Front of a 15 kg, 3U rack controller, carrying its handles, display and keys.
- Datum: plate centre, seen from the front; x right, y up.
- Rack: IEC 60297, 482.6 × 132.5 mm; M6 screws 465.1 ± 1.6 mm apart across, 57.15 mm upright.
- Case: M4 nuts at x ±205.5, y 43.75 and -44.25, and at (0, -56.75). Screw heads must not stand proud.
- Handles: M4, x ±184, y ±44. The unit may be lifted by them.
- Display frame: 71.3 × 24.3 mm, centre (0, 16).
- Keys: 6.8 mm round, x ±16 and ±48, y -22.
- Light pipes: 3 mm, with 5 mm countersunk heads, x 56, y 4, 16 and 28.
- Key board: M3 fixings at x ±69, y ±39, and (0, -39), 11 mm behind the plate.
- Earth lead: M4, (80, 0).
- A clear film, 170 × 104 mm, lies flat over the middle.
- 500 a year, indoors.

The rack standard fixes the outline, so the main choice is the sheet. I take 3 mm 5052 aluminium, laser-cut and anodised. It has room for the M4 countersinks, which are 2.1 mm deep, and the screw heads end just below the face.

Lifted by both handles, each side carries 15 × 9.81/2 = 74 N, 21.5 mm from the case screws. Across the display window about 94 mm of plate height remains, so the stress is 74 × 21.5/(94 × 3²/6) = 11 MPa.

The rack slots are 10.3 mm long and 6.8 mm high. An M6 screw can shift 2.15 mm either way, more than the rack's 1.6 mm tolerance.

The window leaves 0.5 mm round the display frame and the key holes 0.7 mm round each key, so the keys don't rub. The light pipes sit in countersinks, level with the face, and the film lies flat over them.

Anodising insulates, so the plate gets a hole for its own earth stud. Five 4.2 mm holes take press-in standoffs for the key board.

CAD program (build123d, mm):

```python
"""Front plate."""

from build123d import *

WIDTH = 433
MID = WIDTH / 2
CLINCH_HOLE = {3: 4.2, 4: 5.4}
CLEAR = {3: 3.4, 4: 4.5}
SUNK_HEAD = {3: 5.6, 4: 7.5}
SEAT_DEPTH = 0.6
SEAT_D = SUNK_HEAD[4] + 2 * SEAT_DEPTH
FRONT_W, FRONT_H, FRONT_T, FRONT_CORNER = 482.6, 132.5, 3, 1
RACK_PITCH, RACK_SLOT = (465.1, 57.15), (10.3, 6.8)
FRONT_SCREWS = [(x, z) for x in (11, WIDTH - 11) for z in (22, 110)] + [(MID, 9.5)]
DISPLAY_Z = FRONT_H / 2
HANDLE_X = 184
HANDLE_PITCH = 88
HANDLE_HOLES = [(s * HANDLE_X, t * HANDLE_PITCH / 2) for s in (-1, 1) for t in (-1, 1)]
FRONT_SEATS = [(MID - x, z - DISPLAY_Z, FRONT_T) for x, z in FRONT_SCREWS]
KEY_HOLES = [(x, y) for x in (-69, 69) for y in (-39, 39)] + [(0, -39)]
KEYS = [(-48 + 32 * k, -22) for k in range(4)]
KEY_D = 6.8
LAMPS = [(56, 4 + 12 * k) for k in range(3)]
PIPE_HEAD = 5
PIPE_HOLE = 3.2
KEY_PLAY = 0.7
LCD_Y = 16
LCD_BEZEL = (71.3, 24.3, 7.6)
FRONT_EARTH = (80, 0)
CUT = Mode.SUBTRACT


def on_floor(points, z):
    return [Pos(x, y, z) for x, y in points]


def front_blank():
    with BuildPart() as plate:
        with BuildSketch():
            RectangleRounded(FRONT_W, FRONT_H, FRONT_CORNER)
            with GridLocations(*RACK_PITCH, 2, 2):
                SlotOverall(*RACK_SLOT, mode=CUT)
            with Locations((0, LCD_Y)):
                Rectangle(LCD_BEZEL[0] + 1, LCD_BEZEL[1] + 1, mode=CUT)
            for places, d in ((KEYS, KEY_D + 2 * KEY_PLAY), (HANDLE_HOLES, CLEAR[4]), (KEY_HOLES, CLINCH_HOLE[3]), ([FRONT_EARTH], 4)):
                with Locations(*places):
                    Circle(d / 2, mode=CUT)
        extrude(amount=FRONT_T)
    return plate.part


with BuildPart() as plate:
    add(front_blank())
    with Locations(*FRONT_SEATS):
        CounterSinkHole(CLEAR[4] / 2, SEAT_D / 2, counter_sink_angle=90)
    with Locations(*on_floor(LAMPS, FRONT_T)):
        CounterSinkHole(PIPE_HOLE / 2, PIPE_HEAD / 2, counter_sink_angle=90)

result = plate.part
```
